- Holds a free-rolling ball under the front of a 440 g indoor robot.
- Datum: underside of the deck, on the ball's vertical line.
- Ball: acetal, 10 mm, centre 16.5 below the datum when it carries load; pushed in by hand and removable for cleaning.
- Deck: 3 mm thick, two 3.4 mm holes 22 apart, either side of the ball and across the direction of travel.
- On a level floor the ball can rise 0.5 before it takes load, as it does in braking and on ramps. Mat edges 1 mm high must pass under everything but the ball.
- Worst load: 24 N straight up through the ball, when someone leans on the robot.
- Dusty classroom floors.
- Quantity: 500 a year.

To keep the ball in, the holder must close below its middle: the room inside is 10.5 mm across, the mouth 9.2. A mould's core would have to be torn out past that lip. Printing in PA12 powder makes it directly, without supports, and the nylon is springy enough for a snap fit.

Four claws, parted by gaps 4.7 mm wide beside the ball, each give 0.4 mm as the ball goes in. They are 1.25 mm thick beside the ball and thicken to 3.2 mm above it, where they bend most.

The 24 N does not pass through the claws. A central post, 4 mm across, bears on top of the ball, and ribs tie it to four short tongues between the claws. The claw tips end 1.2 mm above the ball's lowest point, so a 1 mm mat passes. A 4 mm flange takes two M3 screws.

The part in build123d (millimetres):

```python
"""Caster holder. The deck's underside is z = 21.5; z = 0 is the ball's lowest point when it bears on the post."""

from math import cos, radians, sin, sqrt
from build123d import *

LOWER_Z = 22
M3_CLEAR = 3.4
CASTER_PITCH = 22
CASTER_LIFT = 0.5  # up against its post, the ball would stand this far clear of a level floor
CASTER_H = LOWER_Z - CASTER_LIFT
CASTER_D, CASTER_FLANGE_T, CASTER_FLANGE_W, CASTER_NECK_D = 13, 4, 8, 14.6
BALL_D, BALL_PLAY, BALL_MOUTH_D, BALL_POST_D = 10, 0.25, 9.2, 4
CLAW_TIP, CLAW_ROOT, CLAW_ANGLE, CLAW_SLIT, CLAW_OFFSET = 1.2, 13.5, 30, 0.9, 1.9
TONGUE_TIP = 6.5
CLAW_ROOT_T, CLAW_WRAP = 3.2, 30  # the claws thicken inward above the ball
PLUNGER_SEAT = CLAW_ROOT + 1


def level(z):
    return Plane.XY.offset(z)


def turned(profile):
    """A solid of revolution about z from (radius, height) corners."""
    with BuildPart(mode=Mode.PRIVATE) as body:
        with BuildSketch(Plane.XZ):
            Polygon(*profile, align=None)
        revolve(axis=Axis.Z)
    return body.part


def ball_claws():
    """The part of a caster that holds the ball; the loaded ball touches the floor at z = 0."""
    r, room = CASTER_D / 2, BALL_D / 2 + BALL_PLAY
    lip = BALL_D / 2 - sqrt(room**2 - (BALL_MOUTH_D / 2) ** 2)
    wrap = (room * cos(radians(CLAW_WRAP)), BALL_D / 2 + room * sin(radians(CLAW_WRAP)))
    with BuildPart(mode=Mode.PRIVATE) as claws:
        with BuildSketch(Plane.XZ):
            with BuildLine():
                Polyline((r, BALL_D / 2 + 1), (r, PLUNGER_SEAT), (0, PLUNGER_SEAT), (0, BALL_D), (BALL_POST_D / 2, BALL_D),
                         (BALL_POST_D / 2 + 0.3, CLAW_ROOT), (r - CLAW_ROOT_T, CLAW_ROOT), wrap)
                RadiusArc(wrap, (BALL_MOUTH_D / 2, lip), room)
                Polyline((BALL_MOUTH_D / 2, lip), (BALL_MOUTH_D / 2 + 0.2, CLAW_TIP), (BALL_MOUTH_D / 2 + 0.95, CLAW_TIP))
                RadiusArc((BALL_MOUTH_D / 2 + 0.95, CLAW_TIP), (r, BALL_D / 2 + 1), -2 * r)
            make_face()
        revolve(axis=Axis.Z)
        # four gaps part the claws; a short pointed tongue stays in each
        half = CLAW_OFFSET + CLAW_SLIT / 2
        for k in range(4):
            a = radians(CLAW_ANGLE + 45 + 90 * k)
            with BuildSketch(Plane((0, 0, 0), x_dir=(-sin(a), cos(a), 0), z_dir=(cos(a), sin(a), 0)).offset(BALL_POST_D / 2)):
                Polygon((half + 0.6, 0), (half, BALL_D / 2 - 1), (half, CLAW_ROOT - 0.2), (half - CLAW_SLIT, CLAW_ROOT - 0.2), (half - CLAW_SLIT, TONGUE_TIP + 3), (0.5, TONGUE_TIP),
                        (-0.5, TONGUE_TIP), (CLAW_SLIT - half, TONGUE_TIP + 3), (CLAW_SLIT - half, CLAW_ROOT - 0.2), (-half, CLAW_ROOT - 0.2), (-half, BALL_D / 2 - 1), (-half - 0.6, 0), align=None)
            extrude(amount=r, dir=(cos(a), sin(a), 0), mode=Mode.SUBTRACT)
        # a rib ties each tongue to the post that bears on the ball
        with BuildSketch(level(BALL_D)):
            with PolarLocations(r / 2, 4, CLAW_ANGLE + 45):
                Rectangle(r - 1.4, 2 * (half - CLAW_SLIT) - 0.6)
        extrude(amount=CLAW_ROOT - BALL_D + 0.5)
    return claws.part


def caster_flange(pitch, d):
    with BuildSketch(mode=Mode.PRIVATE) as shape:
        SlotCenterToCenter(pitch, CASTER_FLANGE_W)
        Circle(d / 2)
        with GridLocations(pitch, 0, 2, 1):
            Circle(M3_CLEAR / 2, mode=Mode.SUBTRACT)
    return shape.sketch


flange = CASTER_H - CASTER_FLANGE_T
with BuildPart() as caster:
    add(ball_claws())
    add(turned([(0, PLUNGER_SEAT), (CASTER_D / 2, PLUNGER_SEAT), (CASTER_NECK_D / 2, flange), (0, flange)]))
    with BuildSketch(level(flange)):
        add(caster_flange(CASTER_PITCH, CASTER_NECK_D))
    extrude(amount=CASTER_FLANGE_T)

result = caster.part
```
